We need a water seal between the turning end cover of a washed-down conveyor drum and its standing shaft. An oil seal sits further in, so this one only has to keep water out.

Take the cover's outer face as datum. The cover offers a 45 mm bore to 2.9 mm deep, then a 46 mm groove to 4 mm, then a floor with a 36 mm hole. Key notches in that floor reach out to 44 mm diameter and must be covered. The shaft carries a hardened, ground sleeve of 35 mm, at full diameter to 3.2 mm outside the face. A bracket plate stands 6.5 mm outside the face. A 42 x 1.5 O-ring is available for the joint with the cover.

The drum turns at 174 rpm, without grease at the lip, under daily foam and 80 bar jets. Fitters must change the seal from outside, leaving the cover on. Yearly need: 3,000.

At 174 rpm a 35 mm sleeve rubs at pi x 0.035 x 174 / 60 = 0.32 m/s, with no grease. PTFE runs dry at that speed and stands the cleaning foam. It can't be injection moulded like common plastics, so the lip is turned.

The sealing edge is a cone about 1 mm thick, bored 34.5 mm, so it grips the sleeve by 0.5 mm on diameter. It points outward, and a jet therefore presses it onto the sleeve. Its edge ends 3 mm outside the cover, still on the sleeve's full diameter and 3.5 mm short of the bracket.

A 45.8 mm barb snaps through the 45 mm bore into the groove, with a 0.6 mm chamfer to lead it in. No screw or ring is needed. In front of the barb, a groove with a 42.75 mm floor leaves 1.125 mm for the 1.5 mm O-ring, a 25% squeeze. The back face reaches past 44 mm diameter and covers the notches.

The model, in FreeCAD:

```python
"""Shaft lip."""

import FreeCAD as App
import Part
from FreeCAD import Vector

LIP_D = 45
TRACK_D = 35
LIP_SEAT, BARB_AT, LIP_BARB, LIP_GRIP, LIP_RING = 4, 2.9, 0.4, 0.5, (42, 1.5)  # the lip snaps into the tightened cover, on an O-ring


def section(points):
    """Half section of a round piece, from corners (diameter, z) or (diameter, z, chamfer)."""
    corners = [Vector(p[0] / 2, 0, p[1]) for p in points]
    outline = []
    for i, p in enumerate(points):
        corner = corners[i]
        if len(p) == 3:
            for neighbour in (corners[i - 1], corners[(i + 1) % len(corners)]):
                direction = (neighbour - corner).normalize()
                outline.append(corner + direction * p[2])
        else:
            outline.append(corner)
    return Part.Face(Part.makePolygon(outline + [outline[0]]))


BARB_D = LIP_D + 2 * LIP_BARB
LIP_BORE, RING_FLOOR, RING_AT = TRACK_D - LIP_GRIP, LIP_D - 1.5 * LIP_RING[1], BARB_AT - 2.2
LIP = [(LIP_BORE, -3), (TRACK_D + 1, -3), (41, -0.4), (LIP_D - 0.1, -0.4, 0.3), (LIP_D - 0.1, RING_AT), (RING_FLOOR, RING_AT), (RING_FLOOR, BARB_AT),
       (BARB_D, BARB_AT), (BARB_D, LIP_SEAT, 0.6), (39, LIP_SEAT), (39, 0), (LIP_BORE, -2.3)]

lip = section(LIP).revolve(Vector(0, 0, 0), Vector(0, 0, 1), 360)

result = lip
Part.show(result)
```
